- Where: at the suction slot in the floor of a pool robot. The part seals the joint between floor and intake funnel, and narrows the slot softly from behind to speed up the inflow.
- Datum: x from the robot's middle, y rearward from the front axle, mm.
- Floor below: slot x = ±131, y = 15.5 to 56.
- Funnel flange above: x = ±135, y = 8.2 to 63, with its mouth at x = ±128, y = 17 to 55. Screws hold it 1.7 above the floor.
- A 2.9 screw passes between them at x = 0, y = 11.5.
- Flow: about 17 m³/h. A free opening of about 25 from front to rear is wanted, but nuts of 20 and twigs 30 long must still get through. Nothing thicker reaches the slot, as the belly stands 21 above the pool floor; higher up, the funnel narrows to 26 from front to rear.
- Chlorinated or salt water, with sand.
- 20,000 a year.

One flat rubber piece can do both jobs. I cut it from 2 mm EPDM sheet, which stands chlorine, on a steel-rule die. In the 1.7 mm gap it is squeezed by 0.3 mm, or 15%.

- The outline matches the flange. It overlaps the floor by about 7 mm in front and behind, and by 4 mm at the sides.
- Eighteen teeth reach forward from the rear edge at a pitch of 14 mm. They are 9 mm long, 9 mm wide at the root and 5 mm at the tip.
- At the tips the opening is 25 mm from front to rear; between them it is 34 mm. A nut of 20 passes ahead of the tips. A twig 30 mm long that lies fore and aft bends the teeth aside, where a solid edge would hold it.
- Open area is about 7,600 mm², so 4.7 l/s enters at 0.6 m/s.
- A notch 3.2 mm wide, open to the front edge, clears the screw. It leaves a 3.9 mm strip behind it, of which 2.4 mm is clamped on the floor.

CAD program (CadQuery, mm):

```python
"""Intake comb. The intake's gasket, with its toothed edge. z points up from the front axle's height; the comb lies on the robot's floor, at z = -79."""

import cadquery as cq

WALL = 3  # thickness of the robot's floor
SMALL_CLEAR = 3.2
BELLY = -82
SUPPORT_SCREW_Y = 11.5
INTAKE_FLANGE = (135, 8.2, 63, 8)
MOUTH = (128, 17, 55, 8)
FLOOR = BELLY + WALL
THICKNESS = 2


def centred(half, y0, y1):
    """A plate on the floor, from -half to half in x and from y0 to y1."""
    return (
        cq.Workplane("XY", origin=(0, (y0 + y1) / 2, FLOOR))
        .rect(2 * half, y1 - y0)
        .extrude(THICKNESS)
    )


def comb_opening():
    """The slot as the comb leaves it: 18 teeth reach forward from its rear edge."""
    half, front, rear, r = MOUTH
    root, tip = rear - 4, rear - 13
    teeth = cq.Workplane("XY", origin=(0, 0, FLOOR))
    for x in range(119, -120, -14):
        teeth = teeth.polyline([(x + 4.5, root), (x + 2.5, tip), (x - 2.5, tip), (x - 4.5, root)]).close()
    teeth = teeth.extrude(THICKNESS)

    tooth_corners = cq.selectors.BoxSelector(
        (-half + 3, tip - 1, FLOOR), (half - 3, root + 1, FLOOR + THICKNESS)
    )
    return (
        centred(half, front, root)
        .edges("|Z and <Y").fillet(r)
        .edges("|Z and >Y").fillet(2)
        .cut(teeth)
        .edges("|Z").edges(tooth_corners).fillet(1)
    )


screw_slot = (
    centred(SMALL_CLEAR / 2, 0, SUPPORT_SCREW_Y + SMALL_CLEAR / 2)
    .edges("|Z and >Y").fillet(1.5)
)

half, front, rear, r = INTAKE_FLANGE
comb = (
    centred(half, front, rear)
    .edges("|Z").fillet(r)
    .cut(comb_opening())
    .cut(screw_slot)
)

result = comb
```
